- Inner body of a water-cooled router spindle: it carries motor and bearings, and takes 160 W of heat into water.
- Heights run from its rear face toward the tool; it ends at 142 mm.
- Outside: a sleeve of 62 mm bore, as long as the body, to be joined watertight at both ends.
- Stator: 48 mm across, from 45 to 105 mm; its 43 mm coil heads reach from 30 to 120 mm. It enters from the front.
- Rear bearing seat: 42 mm across, pressed in to 26 mm and pushed forward by 100 N.
- Front housing: reaches in to 123 mm, with a 48.5 mm pilot from 132 mm on. Six M3 screws on a 27.8 mm radius, at 30 degrees and every 60 degrees on.
- Rear cap: 4 mm water ports on a 26.5 mm radius at 64 and 116 degrees; M4 screws on the same radius at 10, 90, 170 and 270 degrees.
- Water at 0.3 bar, tested at 6 bar.
- 3,000 a year.

Water has to enter and leave at the rear, so I use an even number of channels in series: six, each 18 mm wide, joined by crossings at alternate ends. The rib between inlet and outlet stays whole. The channels run from 16 to 122 mm, past both ends of the stator. Their flat floors lie 27 mm from the axis, which leaves 3 mm of wall at the stator and up to 4 mm of water under the sleeve.

Stainless 304 resists the water and welds. I turn hollow bar and mill the channels with round ends. The outside is 62.02 mm, a light shrink fit, with 0.6 mm chamfers for the weld seams. Bores are ground after welding.

The bores step so that each piece finds a shoulder: a 40 mm lip stops the bearing seat, and a 47 mm bore stops the stator. The 48.5 mm front bore lets the stator pass, and a short cone leads it in. Round wells connect the port drillings to the first and last channels. The M4 holes end 3 mm short of the water.

CAD program (build123d, mm):

```python
"""Jacket core."""

from math import cos, radians, sin, tan
from build123d import *

JACKET_H = 142
EDGE = 0.3
SHRINK = 0.02
CORE_D, WELD_CHAMFER = 62, 0.6
CHANNELS, CHANNEL_W, CHANNEL_FLOOR, CHANNEL_FROM, CHANNEL_TO = 6, 18, 27, 16, 122
INLET_ANGLE, CHANNEL_STEP = 60, 360 / CHANNELS
CROSSING_H, CROSSING_FLOOR, CROSSING_R, CROSSING_INSET = 8, 27.5, 10, 4
REAR_CROSSING, FRONT_CROSSING = CHANNEL_FROM + CROSSING_INSET, CHANNEL_TO - CROSSING_INSET - CROSSING_H
WELL_D, WELL_FLOOR, WELL_AT = 8, 25, 20.5
PORT_R, PORT_ANGLES, PORT_D, PORT_DEPTH = 26.5, (64, 116), 4, 20
SEAT_D, SEAT_DEPTH, LIP_D, LIP_H = 42, 26, 40, 1.5
COIL_ROOM_D, STATOR_AT, PILOT_D, PILOT_AT = 47, 45, 48.5, 107
STATOR_LEAD_AT = PILOT_AT - 1
STATOR_D = 48
FLANGE_SCREWS, FLANGE_SCREW_R, FLANGE_SCREW_ANGLE = 6, 27.8, 30
CAP_SCREW_R, CAP_SCREW_ANGLES = 26.5, (10, 90, 170, 270)  # uneven, so that the cap fits only with its ports on the core's
M4_TAPPED = 9.5
M4_DRILLED = 12
M3_TAPPED = 8.5
M3_DRILLED = 10.5
COARSE = {2: 0.4, 3: 0.5, 4: 0.7}
UP = (Align.CENTER, Align.CENTER, Align.MIN)


def polar(r, angle, z=0):
    return (r * cos(radians(angle)), r * sin(radians(angle)), z)


def barrel(d, start, end, mode=Mode.ADD):
    with Locations((0, 0, start)):
        Cylinder(d / 2, end - start, align=UP, mode=mode)


def bore(d, start, end):
    barrel(d, start, end, Mode.SUBTRACT)


def cone(d_start, d_end, start, end, mode=Mode.ADD):
    with Locations((0, 0, start)):
        Cone(d_start / 2, d_end / 2, end - start, align=UP, mode=mode)


def rims(piece, *places):
    """The circular edges about the axis at these (diameter, height)."""
    circles = piece.edges().filter_by(GeomType.CIRCLE)
    return [e for e in circles for d, z in places if abs(2 * e.radius - d) + (e.arc_center - Vector(0, 0, z)).length < 1e-3]


def blind_hole(d, depth, drill=None, drilled=None):
    """A hole down from the current places, ending in the drill's point; a tapped one goes on at its core size."""
    drill, drilled = drill or d, drilled or depth
    bore(d, -depth, 0)
    bore(drill, -drilled, 0)
    cone(0, drill, -drilled - drill / 2 / tan(radians(59)), -drilled, Mode.SUBTRACT)


def from_rear(r, angles, z=0):
    """Places on a face that looks rearward, each with its z out of the face."""
    return Locations(*[Location(polar(r, angle, z), (180, 0, 0)) for angle in angles])


FLANGE_HOLES = [polar(FLANGE_SCREW_R, FLANGE_SCREW_ANGLE + 360 / FLANGE_SCREWS * k) for k in range(FLANGE_SCREWS)]
CHANNEL_ANGLES = [INLET_ANGLE - CHANNEL_STEP * k for k in range(CHANNELS)]  # in the order of flow

with BuildPart() as core:
    barrel(CORE_D + SHRINK, 0, JACKET_H)
    bore(LIP_D, 0, JACKET_H)
    bore(SEAT_D, 0, SEAT_DEPTH)
    bore(COIL_ROOM_D, SEAT_DEPTH + LIP_H, JACKET_H)
    bore(STATOR_D, STATOR_AT, JACKET_H)
    bore(PILOT_D, PILOT_AT, JACKET_H)
    cone(STATOR_D, PILOT_D, STATOR_LEAD_AT, PILOT_AT, Mode.SUBTRACT)  # leads the stator in
    chamfer(rims(core, (SEAT_D, 0), (PILOT_D, JACKET_H)), EDGE)
    chamfer(rims(core, (CORE_D + SHRINK, 0), (CORE_D + SHRINK, JACKET_H)), WELD_CHAMFER)  # filled by the seams, which are ground flush
    for angle in CHANNEL_ANGLES:
        with BuildSketch(Plane.YZ.rotated((0, 0, angle)).offset(CHANNEL_FLOOR)):
            with Locations((0, (CHANNEL_FROM + CHANNEL_TO) / 2)):
                SlotOverall(CHANNEL_TO - CHANNEL_FROM, CHANNEL_W, rotation=90)
        extrude(amount=CHANNEL_W, mode=Mode.SUBTRACT)
    for k, angle in enumerate(CHANNEL_ANGLES[:-1]):  # crossings at alternate ends; the last rib stays whole
        with BuildSketch(Plane.XY.offset(REAR_CROSSING if k % 2 else FRONT_CROSSING)):
            with BuildLine(mode=Mode.PRIVATE):
                path = CenterArc((0, 0), CROSSING_FLOOR + CROSSING_R, angle, -CHANNEL_STEP)
            SlotArc(path, 2 * CROSSING_R)
        extrude(amount=CROSSING_H, mode=Mode.SUBTRACT)
    for angle in (CHANNEL_ANGLES[0], CHANNEL_ANGLES[-1]):  # wells down to the ports
        with BuildSketch(Plane.YZ.rotated((0, 0, angle)).offset(WELL_FLOOR)):
            with Locations((0, WELL_AT)):
                Circle(WELL_D / 2)
        extrude(amount=WELL_D, mode=Mode.SUBTRACT)
    with from_rear(PORT_R, PORT_ANGLES):
        blind_hole(PORT_D, PORT_DEPTH)
    with from_rear(CAP_SCREW_R, CAP_SCREW_ANGLES):
        blind_hole(4, M4_TAPPED, 4 - COARSE[4], M4_DRILLED)
    with Locations((0, 0, JACKET_H)), Locations(*FLANGE_HOLES):
        blind_hole(3, M3_TAPPED, 3 - COARSE[3], M3_DRILLED)

result = core.part
```
